This is the fixed, insulating jaw of a 1 kV cable connector, used outdoors; 300,000 a year. Datum: bolt axis and outer back (z = 0); x runs across the cables, y along them.

- Main (11.2 to 17.7 mm) lies at x = −16, branch (4.75 to 11.2 mm) at x = 15. Thin branches must stay near their teeth.
- Two live blades, 3 mm thick, at y = ±9.8, reach from x = −20.5 to 19.5 and down to z = 6.4.
- A rubber seal, 44.7 × 26.4 mm, lies at z = 12.5.
- M8 bolt with 8.5 mm square neck, on a 22 × 21 × 3 mm steel plate at the back; 10.6 kN.
- A 10 mm spring round the bolt stands at z = 18.
- The moving jaw, 31.6 mm wide at its trunnions, has 4 mm trunnions reaching y = ±17.6, with noses that rise 5.5 to 5.7 mm above their axis as the jaw rocks. Guide the axis from z = 18.2 to 40.8, then stop the noses. Ears of 2.6 mm radius round the trunnions must stop the empty jaw at the bottom, at z = 15.6.
- Hold a rubber cap's flange, 22 × 2.9 mm, round the branch at either end, and its strap's 4.5 mm eye.

The part must insulate, guide and carry 10.6 kN, so it is injection moulded in PA6-GF30 V0. Everything draws along the bolt, without slides.

Two hollow yokes do three jobs. Their slots, 4.4 mm wide at the top, guide the trunnions, and bridges at z = 46.3 stop them. The entries behind the bridges are 0.5 mm short a side, so the trunnions snap in. The yokes arch over the branch, and their channels, open from below, take the cap's flange, which two ribs squeeze.

The blades press into blind slots with 3.2 mm of plastic left above the plate's pocket. A sleeve up to z = 39.5 screens bolt and spring from them. Forks with an 11.8 mm throat keep the thinnest branch within 3.6 mm of its teeth.

The pocket keys the plate with 0.5 mm of play. Cored slots thin the thick places, and the middle ones drain the jaw. A headed stud carries the strap.

CAD program (FreeCAD, mm):

```python
"""Lower body."""

import math

import FreeCAD as App
import Part
from FreeCAD import Vector

DRAFT = 0.5
LEAN = math.tan(math.radians(DRAFT))
EDGE_R, SOFT_R = 0.5, 0.4
THROUGH = 40
MAIN_X, BRANCH_X = -16, 15
GROOVE_R, MAIN_FLOOR, LIP_Z = 11, 13.2, 18.2
LIP_LAND = 1.5  # upright band at the lips for the gate
SEAT_Z, SEAT_X, SEAT_HALF, SEAT_R = 12.5, (-23, 21.7), 13.2, 1  # the seal's recess
BASE_X, BASE_HALF, JAW_Z, JAW_HALF = 13.5, 13.8, 19.5, 15.9
STUD_AT, STUD_D, STUD_L, STUD_HEAD_D, STUD_HEAD_L = (24, 4, 16.5), 4, 4.2, 6, 1  # for the strap's eye
LOWER_OUTLINE = [(-BASE_X, 0), (BASE_X, 0), (23.2, 10.4), STUD_AT[::2], (23.9, JAW_Z),
                 (MAIN_X, JAW_Z), (MAIN_X, LIP_Z), (-26.4, LIP_Z), (-26.4, LIP_Z - LIP_LAND), (-25.2, 8.8)]
LOWER_STEP = (13.7, 16.5, 10.6, 13.4)  # corner steps: x at the back, x and z of the shelf, half length
LOWER_BRANCH_FLOOR = 16.2
POCKET_DEPTH, POCKET_PLAY, RELIEF = 3.2, 0.5, (25, 23.2)
FLUTE_X, FLUTE, FLUTE_PITCH, FLUTE_TOPS = 16.8, (4, 1.9), 3, (5, 10, SEAT_Z, SEAT_Z, 10, 5)  # the middle ones drain the jaw
CORING_X, CORING, CORING_Z = 8.4, (4.8, 10), 10  # behind the support plate
SLEEVE_TOP, SLEEVE_D, SPRING_BORE, SPRING_Z, BOLT_HOLE = 39.5, 12.7, 10.4, 18, 8.5
FORK_Y, FORK_T, FORK_X = 5.2, 2, (1, 23)  # forks that lead the branch onto its teeth
FORK_THROAT, FORK_MOUTH = (5.9, 26.5), (7.3, 28.5)  # half width and height
YOKE_Z, YOKE_R, WINDOW_R, YOKE_WALL = 33.5, 13.2, 7.5, 1.2
YOKE_X, YOKE_HALF, YOKE_SHOULDER, YOKE_SLOPE = 28.3, 21.8, 41.3, 17
ROOT_Z, SKIRT_Z, SKIRT_IN = 11.3, 14.2, 0.2
ROOT_HALF = JAW_HALF - LEAN * (JAW_Z - ROOT_Z)
GUSSET = [(22.9, 12.5), (27.4, JAW_HALF), (22.9, JAW_HALF)]
TONGUE_X, TONGUE_TOP, TONGUE_T, CORNER_R = 5.6, 49.2, 2.4, 2
GUIDE_W, GUIDE_TOP = 4.4, 46.3
CATCH = 0.5  # the trunnions snap in under the tongues' bridges
GRIP_X, GRIP_R, GRIP_LEAD = 9, 0.8, 10  # ribs that squeeze the cap's flange by 0.2 to 0.5
PIVOT_Z = 26.5
ARCH_R = 28
BEAD_HALF = 16.3
EAR_R = 2.6
EAR_ROOT = 3.3
TRUNNION_HALF = 17.6
BLADE_Y, BLADE_T = 9.8, 3
BLADE_BACK, BLADE_SIDE, BLADE_END, BLADE_CHAMFER, BLADE_R = 8.4, 18, 4.5, 2.4, 0.6
KEEL_X = 12.5
KEEL_Z = 6.4
GLAND_GAP = 0.6
GLAND_DEPTH = 2
GLAND_R = 0.8
SQUARE_L = 5
SQUARE_SEAT, SQUARE_SEAT_R = 8.7, 1.6  # only the neck's corners bite, 0.2 across
PLATE, PLATE_T, PLATE_R = (22, 21), 3, 1
PIVOT_AT = 21.6
CLOSE = 3.4
PLATE_Z = POCKET_DEPTH - PLATE_T


def both_sides(*points):
    """A symmetric outline from its right half."""
    return [*points, *((-u, *rest) for u, *rest in reversed(points))]


def mirrored(shape):
    """The same shape on the other side of the XZ plane."""
    return shape.mirror(Vector(0, 0, 0), Vector(0, 1, 0))


def rectangle(width, length, radius=0, x=0, y=0):
    """The corners of a rectangle round (x, y)."""
    return [(x + u * width / 2, y + v * length / 2, radius) for u, v in ((-1, -1), (1, -1), (1, 1), (-1, 1))]


def rounded(corners, z=0, inset=0):
    """A wire from corners (x, y) or (x, y, radius), moved inwards by inset."""
    points = [Vector(corner[0], corner[1], z) for corner in corners]
    bends = []
    for k, corner in enumerate(corners):
        point = points[k]
        back = (points[k - 1] - point).normalize()
        ahead = (points[(k + 1) % len(points)] - point).normalize()
        angle = back.getAngle(ahead)
        if inset:
            point = point + (back + ahead) * (inset / math.sin(angle))
        if len(corner) > 2 and corner[2]:
            radius = corner[2] - inset
            reach = radius / math.tan(angle / 2)
            inwards = (back + ahead).normalize()
            middle = point + inwards * (radius / math.sin(angle / 2) - radius)
            bends.append((point + back * reach, middle, point + ahead * reach))
        else:
            bends.append((point,))
    edges = []
    for k, bend in enumerate(bends):
        start = bends[k - 1][-1]
        if start.distanceToPoint(bend[0]) > 1e-6:
            edges.append(Part.LineSegment(start, bend[0]).toShape())
        if len(bend) == 3:
            edges.append(Part.Arc(*bend).toShape())
    return Part.Wire(edges)


def prism(corners, z, amount):
    """A prism along Z that starts at this height."""
    return Part.Face(rounded(corners, z)).extrude(Vector(0, 0, amount))


def drafted(corners, z, amount, taper):
    """A prism along Z that narrows by this angle from its start."""
    inset = abs(amount) * math.tan(math.radians(taper))
    return Part.makeLoft([rounded(corners, z), rounded(corners, z + amount, inset)], True, True)


def along(corners, start, end):
    """A prism along Y with this (x, z) section."""
    face = Part.Face(rounded(corners))
    face.rotate(Vector(0, 0, 0), Vector(1, 0, 0), 90)
    face.translate(Vector(0, start, 0))
    return face.extrude(Vector(0, end - start, 0))


def across(*points):
    """A prism along X with this (y, z) section."""
    section = [Vector(-THROUGH, y, z) for y, z in points]
    return Part.Face(Part.makePolygon(section + section[:1])).extrude(Vector(2 * THROUGH, 0, 0))


def corner_steps(back_x, shelf_x, shelf_z, half):
    """The steps in the four corners of a body's back."""
    back_z = PIVOT_Z - ARCH_R
    step = along([(back_x, back_z), (THROUGH, back_z), (THROUGH, shelf_z), (shelf_x, shelf_z, 3 * EDGE_R)], 0, YOKE_HALF)
    step = step.common(across((half - 2 * LEAN * (shelf_z - back_z), back_z), (THROUGH, back_z), (THROUGH, shelf_z), (half, shelf_z)))
    pair = [step, step.mirror(Vector(0, 0, 0), Vector(1, 0, 0))]
    return pair + [mirrored(s) for s in pair]


def grooves(branch_floor):
    """The two cable grooves."""
    half = BEAD_HALF + EDGE_R
    return [Part.makeCylinder(GROOVE_R, 2 * half, Vector(x, -half, floor + GROOVE_R), Vector(0, 1, 0))
            for x, floor in ((MAIN_X, MAIN_FLOOR), (BRANCH_X, branch_floor))]


def seal_seat(top):
    """The recess that a seal lies in."""
    return drafted(rectangle(SEAT_X[1] - SEAT_X[0], 2 * SEAT_HALF, SEAT_R, sum(SEAT_X) / 2), SEAT_Z, top - SEAT_Z, -DRAFT)


def blade_slots(rounding=0.6):
    """The slots for two blades. rounding: their radii against the blades', so that no corner bears."""
    left, right = MAIN_X - BLADE_END, BRANCH_X + BLADE_END
    blade_r, soft_r = BLADE_R * rounding, SOFT_R * rounding
    outline = [(left, BLADE_SIDE), (left, BLADE_BACK + BLADE_CHAMFER, blade_r), (left + BLADE_CHAMFER, BLADE_BACK, blade_r),
               (-KEEL_X, BLADE_BACK, soft_r), (-KEEL_X, KEEL_Z, blade_r), (KEEL_X, KEEL_Z, blade_r), (KEEL_X, BLADE_BACK, soft_r),
               (right - BLADE_CHAMFER, BLADE_BACK, blade_r), (right, BLADE_BACK + BLADE_CHAMFER, blade_r), (right, BLADE_SIDE)]
    section = both_sides((BLADE_T / 2, KEEL_Z), (BLADE_T / 2 + LEAN * (PIVOT_Z - KEEL_Z), PIVOT_Z))
    slot = along(outline, 0, THROUGH).common(across(*[(BLADE_Y + u, z) for u, z in section]))
    return [slot, mirrored(slot)]


def glands(depth, lead_in):
    """The widened mouths of the blades' slots."""
    corners = rectangle(BRANCH_X - MAIN_X + 2 * (BLADE_END + GLAND_GAP), BLADE_T + 2 * GLAND_GAP, GLAND_R,
                        (MAIN_X + BRANCH_X) / 2, BLADE_Y)
    mouth = prism(corners, SEAT_Z, -depth - lead_in)
    bottom = SEAT_Z - depth - lead_in
    mouth = mouth.makeChamfer(lead_in, [e for e in mouth.Edges if e.CenterOfMass.z < bottom + 0.01])
    return [mouth, mirrored(mouth)]


def yoke_outline(inset, bottom):
    """The corners of a yoke seen along the cables, from this height up."""
    def leg(x, z):
        return x - math.copysign(inset + LEAN * (z - JAW_Z), x), z

    low = YOKE_SHOULDER - inset
    high = low + (YOKE_X + TONGUE_X - inset) * math.tan(math.radians(YOKE_SLOPE))
    return [(*leg(-TONGUE_X, low), CORNER_R - inset), leg(-TONGUE_X, bottom),
            leg(YOKE_X, bottom), (*leg(YOKE_X, high), YOKE_R - inset)]


def yoke_block():
    """A yoke with its guide tongue and skirt, before it is hollowed."""
    lean, under = LEAN * (TONGUE_TOP - JAW_Z), LEAN * (JAW_Z - SKIRT_Z)
    inner = [(JAW_HALF + lean, TONGUE_TOP), (JAW_HALF - under, SKIRT_Z)]

    tongue = along([(-TONGUE_X, JAW_Z), (BRANCH_X, JAW_Z), (BRANCH_X + 2, YOKE_Z + YOKE_R - EDGE_R),
                    (TONGUE_X, TONGUE_TOP, CORNER_R), (lean - TONGUE_X, TONGUE_TOP, CORNER_R)], 0, THROUGH)
    tongue = tongue.common(across(*inner, (JAW_HALF + TONGUE_T, JAW_Z), (JAW_HALF + TONGUE_T - lean, TONGUE_TOP)))

    width, length = YOKE_X + TONGUE_X, YOKE_HALF - SKIRT_IN
    skirt = drafted(rectangle(width, length, EDGE_R, width / 2 - TONGUE_X, length / 2), JAW_Z, -JAW_Z, DRAFT)
    skirt = skirt.common(across(*inner, (ROOT_HALF, ROOT_Z), (YOKE_HALF, SKIRT_Z), (YOKE_HALF, TONGUE_TOP)))

    block = along(yoke_outline(0, JAW_Z), 0, THROUGH)
    block = block.common(across(*inner, (YOKE_HALF + under, SKIRT_Z), (YOKE_HALF - lean, TONGUE_TOP)))
    outside = max(block.Faces, key=lambda f: f.CenterOfMass.y)
    block = block.makeFillet(SOFT_R, [e for e in outside.Edges if e.CenterOfMass.z > JAW_Z + 0.01])
    return block.fuse([tongue, skirt]).removeSplitter()


def yoke():
    """A hollow arch round the branch window."""
    near, far, lean = JAW_HALF + YOKE_WALL, YOKE_HALF - YOKE_WALL, LEAN * THROUGH
    low, high = JAW_Z - THROUGH, JAW_Z + THROUGH
    channel = along(yoke_outline(YOKE_WALL + SKIRT_IN, 0), -THROUGH, THROUGH)
    channel = channel.common(across((near - LEAN * (JAW_Z - LOWER_BRANCH_FLOOR), LOWER_BRANCH_FLOOR), (ROOT_HALF, ROOT_Z), (ROOT_HALF, low),
                                    (far + lean, low), (far - lean, high), (near + lean, high)))
    lead = JAW_Z - LOWER_BRANCH_FLOOR
    lead_r = GRIP_R - lead * math.tan(math.radians(GRIP_LEAD))
    for x in (BRANCH_X - GRIP_X, BRANCH_X + GRIP_X):  # ribs that hold the cap
        ribs = [Part.makeCone(GRIP_R, GRIP_R + lean, THROUGH, Vector(x, near, JAW_Z)),
                Part.makeCone(lead_r, GRIP_R, lead, Vector(x, near, LOWER_BRANCH_FLOOR))]
        for rib in ribs:
            rib.rotate(Vector(x, near, 0), Vector(0, 0, 1), -90)  # keeps the seam inside the wall
            channel = channel.cut(rib)

    frame = yoke_block().cut(channel)
    # gusset from the outer leg to the flank
    frame = frame.fuse(drafted(GUSSET, JAW_Z, ROOT_Z - JAW_Z, DRAFT)).removeSplitter()
    # branch window
    window = both_sides((WINDOW_R + LEAN * YOKE_Z, 0), (WINDOW_R, YOKE_Z), (WINDOW_R, YOKE_Z + WINDOW_R, WINDOW_R))
    frame = frame.cut(along([(BRANCH_X + u, *rest) for u, *rest in window], -THROUGH, THROUGH))
    # slot that a trunnion runs in
    slot = rectangle(GUIDE_W + 2 * LEAN * GUIDE_TOP, 2 * (JAW_HALF + TONGUE_T + LEAN * GUIDE_TOP))
    frame = frame.cut(drafted(slot, 0, GUIDE_TOP, DRAFT))
    # its entry behind the tongue's bridge
    frame = frame.cut(prism(rectangle(GUIDE_W, 2 * (TRUNNION_HALF - CATCH)), GUIDE_TOP, TONGUE_TOP - GUIDE_TOP))
    return frame.removeSplitter()


def lower_hollow():
    """All that is sunk into the lower jaw's face."""
    # notches whose floors stop the ears
    notches = along(both_sides((EAR_R, PIVOT_AT - CLOSE - EAR_R), (EAR_ROOT + 1, PIVOT_AT)), -JAW_HALF - EDGE_R, JAW_HALF + EDGE_R)
    return [*grooves(LOWER_BRANCH_FLOOR), seal_seat(PIVOT_Z), *blade_slots(), *glands(GLAND_DEPTH, GLAND_GAP), notches]


def fork():
    """Two prongs between the rubber seal's raised pads, one on the sleeve and one on the lip."""
    (throat, throat_z), top = FORK_THROAT, FORK_MOUTH[1]
    flank = STUD_AT[0] - EDGE_R
    prongs = along([(0, SEAT_Z), (FORK_X[1], SEAT_Z), (flank, JAW_Z), (FORK_X[1], top), (FORK_X[0], top)], 0, THROUGH)
    gap = both_sides((throat - 2 * LEAN * (throat_z - SEAT_Z), SEAT_Z), FORK_THROAT, FORK_MOUTH)
    prongs = prongs.cut(along([(BRANCH_X + u, z) for u, z in gap], 0, THROUGH))
    section = both_sides((FORK_T / 2 + LEAN * (top - SEAT_Z), SEAT_Z), (FORK_T / 2, top))
    return prongs.common(across(*[(FORK_Y + u, z) for u, z in section]))


body = along(LOWER_OUTLINE, -YOKE_HALF, YOKE_HALF)
body = body.common(across(*both_sides((BASE_HALF, 0), (ROOT_HALF, ROOT_Z), (JAW_HALF, JAW_Z))))
back = [e for e in body.Edges if e.CenterOfMass.z < LIP_Z - EDGE_R and e.CenterOfMass.x < STUD_AT[0] - EDGE_R / 2]
body = body.makeFillet(EDGE_R, [e for e in back if abs(e.CenterOfMass.z - ROOT_Z) > 0.01])
body = body.cut(corner_steps(*LOWER_STEP))
for hollow in lower_hollow():
    body = body.cut(hollow)
body = body.removeSplitter()
for half in (yoke(), fork()):
    body = body.fuse([half, mirrored(half)]).removeSplitter()

# sleeve that insulates bolt and spring
sleeve_l = SLEEVE_TOP - SEAT_Z
body = body.fuse(Part.makeCone(SLEEVE_D / 2 + LEAN * sleeve_l, SLEEVE_D / 2, sleeve_l, Vector(0, 0, SEAT_Z))).removeSplitter()
spring_l = SLEEVE_TOP - SPRING_Z
body = body.cut(Part.makeCone(SPRING_BORE / 2, SPRING_BORE / 2 + LEAN * spring_l, spring_l, Vector(0, 0, SPRING_Z)))
body = body.cut(Part.makeCone(BOLT_HOLE / 2 + LEAN * SPRING_Z, BOLT_HOLE / 2, SPRING_Z))

# pocket that keys the support plate
pocket = prism(rectangle(PLATE[0] + POCKET_PLAY, PLATE[1] + POCKET_PLAY, PLATE_R), 0, POCKET_DEPTH)
relief = prism(rectangle(*RELIEF, RELIEF[1] / 2), 0, POCKET_DEPTH)
body = body.cut(pocket.fuse(relief).removeSplitter())

# cored from the back, so that no water stands beside the blades
for x in (-CORING_X, CORING_X):
    body = body.cut(drafted(rectangle(*CORING, SEAT_R, x), CORING_Z, POCKET_DEPTH - CORING_Z, -DRAFT))

# seat that grips the square neck
body = body.cut(prism(rectangle(SQUARE_SEAT, SQUARE_SEAT, SQUARE_SEAT_R), PLATE_Z + SQUARE_L + EDGE_R, -SQUARE_L))

for k, top in enumerate(FLUTE_TOPS):  # cored slots
    y = (k - (len(FLUTE_TOPS) - 1) / 2) * FLUTE_PITCH
    for x in (-FLUTE_X, FLUTE_X):
        body = body.cut(drafted(rectangle(*FLUTE, EDGE_R, x, y), top, -top, -DRAFT))

stud = [(-1, 0), (STUD_L + STUD_HEAD_L, 0), (STUD_L + STUD_HEAD_L, STUD_D / 2), (STUD_L + EDGE_R, STUD_HEAD_D / 2),
        (STUD_L, STUD_HEAD_D / 2), (STUD_L, STUD_D / 2), (-1, STUD_D / 2), (-1, 0)]
stud = Part.Face(Part.makePolygon([Vector(*STUD_AT) + Vector(x, y, 0) for x, y in stud]))
body = body.fuse(stud.revolve(Vector(*STUD_AT), Vector(1, 0, 0), 360))

result = body.removeSplitter()
Part.show(result)
```
